This panel closes the rear of a kitchen base cabinet and helps to keep the box square. Heights are from the underside of the cabinet's floor board.

- The sides' inner faces are 741 mm apart. Each has a groove 3.6 wide and 6 deep, open at the top and running past the floor board.
- The counter's underside is at +705, with a matching groove 6 deep. The counter goes on after the panel.
- Directly in front of the panel, a rear rail 18 mm thick reaches from -0.5 down to -72 and can take screws.
- The panel carries no crockery.
- It stands near the wall of a steamy kitchen, unseen.
- Customers fit it with a screwdriver.
- Quantity: 5,000 a year.

Nothing rests on this panel, so thin sheet will do: 3 mm MDF, coated, which has 0.6 mm of play in the grooves and slides down by hand. It is 751 wide, so it enters each side groove by 5 mm and keeps 1 mm of room at each side. It also reaches 5 mm up into the counter's groove.

That play means the grooves alone can't hold the box square. The lower edge therefore runs 38 mm below the floor board, over the upper half of the rail, and four screws fix it there, 19 mm above the edge. The side grooves run on below the panel, so the customer lifts it into the counter's groove, squares the box and then drives them.

The router drills, countersinks and cuts out the panel from its rear face in one setting. The countersinks are about 1.6 mm deep, roughly half the sheet, so the heads still have material to pull on.

CAD program (FreeCAD, mm):

```python
"""Base back.

The panel's lower edge is at z = 0, so the underside of the floor board, from which
the brief measures, is at z = 38. The rear face is at y = 0.
BOTTOM_Z and COUNTER_Z are heights from the room's floor.
"""

import FreeCAD as App
import Part
from FreeCAD import Vector

WIDTH = 785
SIDE = 22
BASE_IN = WIDTH - 2 * SIDE
BOTTOM_Z = 75
COUNTER_Z, COUNTER_T = 805, 25
BASE_TOP = COUNTER_Z - COUNTER_T
BACK_T = 3
GROOVE_DEPTH = 6
BACK_PLAY = 1
BACK_IN = GROOVE_DEPTH - BACK_PLAY
BACK_SCREW_X, BACK_SCREW_EDGE = (-270, -90, 90, 270), 19
SCREW_D = 3.5
SCREW_CLEAR = 3.8

inside = BASE_IN
thickness = BACK_T
bottom = BOTTOM_Z - 2 * BACK_SCREW_EDGE
top = BASE_TOP + BACK_IN

width = inside + 2 * BACK_IN
panel = Part.makeBox(width, thickness, top - bottom, Vector(-width / 2, -thickness, 0))

for x in BACK_SCREW_X:
    head = Vector(x, 0, BACK_SCREW_EDGE)
    hole = Part.makeCylinder(SCREW_CLEAR / 2, thickness, head, Vector(0, -1, 0))
    # 90 degree countersink, 2 * SCREW_D across at the rear face
    sink = Part.makeCone(SCREW_D, 0, SCREW_D, head, Vector(0, -1, 0))
    panel = panel.cut(hole).cut(sink)

result = panel
Part.show(result)
```
